Inside a toy's gearbox, motion has to pass from one gear to another directly below it. Both are acetal spur gears with 30 teeth, module 0.5, 20° pressure angle and 2 mm face width; their axes are 36 mm apart. We need the gear between them, midway and in the same plane.

It turns with its own 2 mm steel shaft, which is knurled where the gear sits. The blind holes at the shaft's ends set its place lengthwise. Between the bearings there are 12.6 mm; taking the front bearing's face as zero, the two gears' teeth lie from 4.2 to 6.2 mm. Speed is 257 rpm, and a jam puts 8.4 N on a tooth. The box is greased and closed for life. Quantity: 100,000 a year.

The centre distance fixes the teeth: 18 mm = 0.5 × (30 + N) / 2, so N is 42. The face is 2 mm wide, to match its neighbours.

Both neighbours are acetal, so this gear is nylon 6, since unlike plastics wear less on each other. A jam gives 8.4 N / (2 × 0.5 × 0.4) = 21 MPa at a tooth's root, well inside what damp nylon bears.

An idler passes its load from tooth to tooth and puts no torque into its shaft. The press fit only has to keep it in place and square. A 2 mm disc alone would sit crooked on a 2 mm shaft, so a 4.6 mm hub lengthens the bore to 5.6 mm. The bore is 1.98 mm, with a 0.2 mm lead-in at its mouth. The hub points to the rear, where 2.8 mm remain to the bearing.

It is injection moulded, with all its teeth in one half of the tool so that no parting line crosses them.

The model, in build123d:

```python
"""Idler gear. Z = 0 is the front face of its teeth, 4.2 mm behind the front bearing's face; Z points to the rear."""

import math
from functools import cache
from build123d import *

pin_taper = 0.6  # draft of the hub; the bore is straight
tight = 0.02  # interference of a moulded bore on a knurled shaft
shaft_d = 2.0
fine = 0.5
large_teeth = 42
spur_face = 2


def level(axis, at):
    """The plane across an axis. Its coordinates are (y, z), (x, z) or (x, y)."""
    return {"X": Plane.YZ.offset(at), "Y": Plane.XZ.offset(-at), "Z": Plane.XY.offset(at)}[axis]


def tan(angle):
    return math.tan(math.radians(angle))


def counterclockwise(outline):
    area = sum(a[0] * b[1] - b[0] * a[1] for a, b in zip(outline, [*outline[1:], outline[0]]))
    return list(outline) if area > 0 else list(reversed(outline))


def sketch(axis, at, outline, r=0):
    with BuildSketch(level(axis, at)) as face:
        Polygon(*counterclockwise(outline))
        if r:
            fillet(face.vertices(), r)
    return face.sketch


def lathe(axis, centres, profile, mode=Mode.ADD):
    """Revolves a profile of (radius, place along the axis) about each centre."""
    with BuildPart() as round_body:
        revolve(sketch("Y", 0, [(r, -at if axis == "Y" else at) for r, at in profile]), Axis.Z)
    with Locations(level(axis, 0)), Locations(*centres):
        add(round_body.part, mode=mode)


def post(axis, centres, d, start, end, angle=pin_taper, mode=Mode.ADD):
    """Round posts, d across at start and drafted toward end."""
    lathe(axis, centres, [(0, start), (d / 2, start), (d / 2 - abs(end - start) * tan(angle), end), (0, end)], mode)


def hole(axis, centres, d, start, end, angle=0, lead=0):
    """Cored holes from their mouth at start, with a lead-in chamfer."""
    way = math.copysign(1, end - start)
    mouth = [(d / 2 + lead, start), (d / 2, start + way * lead)] if lead else [(d / 2, start)]
    lathe(axis, centres, [(0, start), *mouth, (d / 2 - abs(end - start) * tan(angle), end), (0, end)], Mode.SUBTRACT)


centre = [(0, 0)]


def half_tooth(module, teeth, r, backlash):
    """Half the angle of a 20 degree involute tooth at radius r, in radians."""
    base = module * teeth / 2 * math.cos(math.radians(20))
    pressure = math.acos(min(base / r, 1))
    return (math.pi / 2 - backlash / module) / teeth + tan(20) - math.radians(20) - math.tan(pressure) + pressure


def polar(r, angle):
    return r * math.cos(angle), r * math.sin(angle)


@cache
def gear_sketch(module, teeth):
    """A spur gear with a tooth on +X, each tooth thinned by 0.06 modules."""
    pitch = module * teeth / 2
    root, tip = pitch - 1.25 * module, pitch + module
    foot = max(root - 0.05, pitch * math.cos(math.radians(20)))
    flank = [polar(r, half_tooth(module, teeth, r, 0.06 * module)) for r in (foot, (foot + tip) / 2, tip)]
    sunk = polar(root - 0.3, half_tooth(module, teeth, foot, 0.06 * module))
    with BuildSketch() as tooth:
        with BuildLine():
            Line(sunk, flank[0])
            ThreePointArc(*flank)
            mirror(about=Plane.XZ)
            for x, y in (sunk, flank[2]):
                Line((x, y), (x, -y))
        make_face()
    with BuildSketch() as gear:
        Circle(root)
        with PolarLocations(0, teeth):
            add(tooth.sketch)
    return gear.sketch


def spur(module, teeth, start, end):
    extrude(gear_sketch(module, teeth).moved(Location((0, 0, start))), end - start)


teeth = large_teeth

with BuildPart() as gear:
    spur(fine, teeth, 0, spur_face)
    post("Z", centre, 4.6, spur_face, 5.6)
    hole("Z", centre, shaft_d - tight, 0, 5.6, lead=0.2)

result = gear.part
```
